Outer race of a needle bearing in a truck's universal joint. Sizes run outward along the journal from the cross's centre.
- Ear of the fork: 57.00 mm bore, from 52 to 54 mm out on the two sides that take the load, but only from about 67 mm at the ear's tip, which is cut back to let the cross in. A circlip stops the cup's back at 76 mm.
- Journal: 42 mm, ending at 70.5 mm, with a 1.45 mm plastic washer beyond it and 0.05 mm of play.
- Needles: 47 of 3 x 23.8 mm, loose, starting at 46.5 mm.
- Seal case: a sheet cap of 54.8 mm bore, 0.6 mm thick and 5 mm high, pressed over the inner end; its floor stops at 46.4 mm.
- Radial load up to 137 kN at 58.4 mm, with the journal rocking 16 degrees each way; end thrust 2 kN.
- After hardening only grinding is possible.
- Needed: 400,000 a year.

At 400,000 a year cold extrusion pays, and a plain cup without undercuts suits it. I use 16MnCr5, carburised 0.8 mm deep and ground where it fits or runs.

The race is 48.05 mm, which gives the needles 0.05 mm of play while the cup is loose. The outside is 57.05 mm, so 0.05 mm tight in the ear. That squeezes the race by about 0.03 mm and leaves the needles about 0.02 mm: they still run free, but the race must not be ground under size. The wall is 4.5 mm, and the floor is close to it at 3.6 to 4 mm, which helps the extrusion.

The full diameter starts at 53 mm, so on the loaded sides the ear backs the needles' middle at 58.4 mm. Short of that the cup steps down to a 54.89 mm nose for the seal case, with a chamfer to lead it on. The back is dished by 0.4 mm over 38 mm, so only a ring has to be ground to bear on the circlip.

The part in CadQuery (millimetres):

```python
"""Bearing cup."""

import cadquery as cq

CUP_D, SPAN, CUP_DISH_D, CUP_DISH = 57, 152, 38, 0.4
CUP_BACK = SPAN / 2
CUP_TIGHT, CUP_FLOOR, CUP_MOUTH, CUP_LAND = 0.05, 72, 46.4, 53  # the ear holds the cup from its land on
JOURNAL_D = 42
NEEDLE_D = 3
RACE_D = JOURNAL_D + 2 * NEEDLE_D + 0.05
CASE_D = 56
CASE_H = 5
CASE_T = 0.6
CASE_AT = CUP_MOUTH - CASE_T
CUP_NOSE_D = CASE_D - 2 * CASE_T + 0.09

CUP_R = (CUP_D + CUP_TIGHT) / 2

result = (
    cq.Workplane("XZ")
    .moveTo(CUP_NOSE_D / 2 - 1, CUP_MOUTH)
    .lineTo(CUP_NOSE_D / 2, CUP_MOUTH + 1.2)
    .lineTo(CUP_NOSE_D / 2, CASE_AT + CASE_H + 0.4)
    .lineTo(CUP_R - 0.4, CUP_LAND - 1.4)
    .lineTo(CUP_R, CUP_LAND)
    .lineTo(CUP_R, CUP_BACK - 0.5)
    .lineTo(CUP_R - 0.5, CUP_BACK)
    .lineTo(CUP_DISH_D / 2, CUP_BACK)
    .lineTo(CUP_DISH_D / 2 - 1, CUP_BACK - CUP_DISH)
    .lineTo(0, CUP_BACK - CUP_DISH)
    .lineTo(0, CUP_FLOOR)
    .lineTo(RACE_D / 2 - 0.5, CUP_FLOOR)
    .tangentArcPoint((0.5, -0.5), relative=True)
    .lineTo(RACE_D / 2, CUP_MOUTH + 0.3)
    .lineTo(RACE_D / 2 + 0.3, CUP_MOUTH)
    .close()
    .revolve(360, (0, 0, 0), (0, 1, 0))
)
```
